- Pinion on a servo motor's shaft, driving the first gear stage of a robot's main joint. It runs in grease.
- Datum: the shoulder on the motor's shaft.
- Shaft: 22 mm, 23.5 mm long beyond the shoulder, with a 6 mm key and an M8 thread in its end.
- Mate: gear of 112 teeth, module 1.5, 20° pressure angle, 22 mm wide, from 1 to 23 mm beyond the shoulder; centres 105 mm apart.
- The motor goes in with the pinion fitted, through a 48 mm hole.
- Peak torque 50 N m, rated 24 N m; up to 4,000 rpm, reversing all day.
- Two joints in each robot use it: 600 a year.

Centres of 105 mm and a mate of 84 mm pitch radius leave 21 mm, which is 28 teeth and a ratio of 4:1. The tips measure 45 mm and pass the 48 mm hole.

Each tooth meets the mate four times as often as a tooth of the large gear does, so the pinion gets the harder surface: 16MnCr5, turned, broached, hobbed, case-hardened and ground. Root stress is low. The peak force is 50 / 0.021 = 2,380 N, and 2,380 / (22 × 1.5 × 0.35) = 206 MPa.

It is 24 mm long. That covers the mate with 1 mm to spare on each side, and stands 0.5 mm beyond the shaft's end, so a washer under the M8 screw clamps the pinion and not the shaft.

The keyway is 6 P9, which is 5.958 to 5.988 mm wide, measured after hardening, and leaves 5 mm of steel below the tooth roots. A sliding fit of 6.03 mm is too wide for a drive that reverses all day: a 6 h9 key has 0.03 to 0.06 mm of play in it and would hammer its sides. In P9 the same key is between 0.042 mm tight and 0.018 mm loose. So the pinion is drawn on by a nut on a stud in the shaft's M8 thread, as blows would harm the motor's bearings and encoder. Chamfers at both ends of the bore clear the shaft's shoulder and ease fitting.

The model, in FreeCAD, with the keyway at the middle of its tolerance:

```python
"""Large pinion. The shaft's shoulder is at z = 24; z = 0 is the end under the washer."""

import math
import FreeCAD as App
import Part
from FreeCAD import Vector


def polar(r, angle, z=0):
    a = math.radians(angle)
    return Vector(r * math.cos(a), r * math.sin(a), z)


MODULE, PRESSURE_ANGLE = 1.5, 20  # all spur gears
BACKLASH = 0.12


def involute(pitch_r, r):
    """The angle by which a flank at radius r lies back from where it crosses the pitch circle."""
    base_r = pitch_r * math.cos(math.radians(PRESSURE_ANGLE))
    a, b = (math.acos(min(base_r / v, 1)) for v in (r, pitch_r))
    return math.tan(a) - a - math.tan(b) + b


def tip_r(teeth):
    return MODULE * (teeth / 2 + 1)


def spur_gear(teeth, z0, z1, backlash=BACKLASH):
    pitch_r = MODULE * teeth / 2
    half = (math.pi * MODULE - backlash) / 4 / pitch_r
    flank = [(r, math.degrees(half - involute(pitch_r, r) + flare / r))
             for r, flare in ((pitch_r - 1.25 * MODULE, 0.15), (pitch_r - 0.8 * MODULE, 0), (pitch_r, 0), (tip_r(teeth), 0))]
    rim = []
    for k in range(teeth):
        a = k * 360 / teeth
        p = [polar(r, a - w, z0) for r, w in flank]
        p += [polar(r, a + w, z0) for r, w in reversed(flank)]
        p.append(polar(flank[0][0], a + 360 / teeth - flank[0][1], z0))
        rim += [
            Part.LineSegment(p[0], p[1]).toShape(),
            Part.Arc(p[1], p[2], p[3]).toShape(),
            Part.LineSegment(p[3], p[4]).toShape(),
            Part.Arc(p[4], p[5], p[6]).toShape(),
            Part.LineSegment(p[6], p[7]).toShape(),
            Part.LineSegment(p[7], p[8]).toShape(),
        ]
    return Part.Face(Part.Wire(rim)).extrude(Vector(0, 0, z1 - z0))


def keyway(shaft, key):
    """Width of a hub's keyway, and how far it reaches from the axis (DIN 6885)."""
    return key - 0.027, shaft / 2 + key / 2 - 0.2  # the middle of P9, for keys of 4 to 6 mm


shaft, key = 22, 6
width, pinion = 22, 28
height = width + 2
chamfer = 0.5

gear = spur_gear(pinion, 0, height)

# Bore, its edges broken by the chamfer
r = shaft / 2
profile = [(0, 0), (r + chamfer, 0), (r, chamfer), (r, height - chamfer), (r + chamfer, height), (0, height), (0, 0)]
section = Part.Face(Part.makePolygon([Vector(x, 0, z) for x, z in profile]))
bore = section.revolve(Vector(0, 0, 0), Vector(0, 0, 1), 360)

key_width, key_reach = keyway(shaft, key)
slot = Part.makeBox(key_reach, key_width, height, Vector(0, -key_width / 2, 0))

result = gear.cut(bore).cut(slot)
Part.show(result)
```
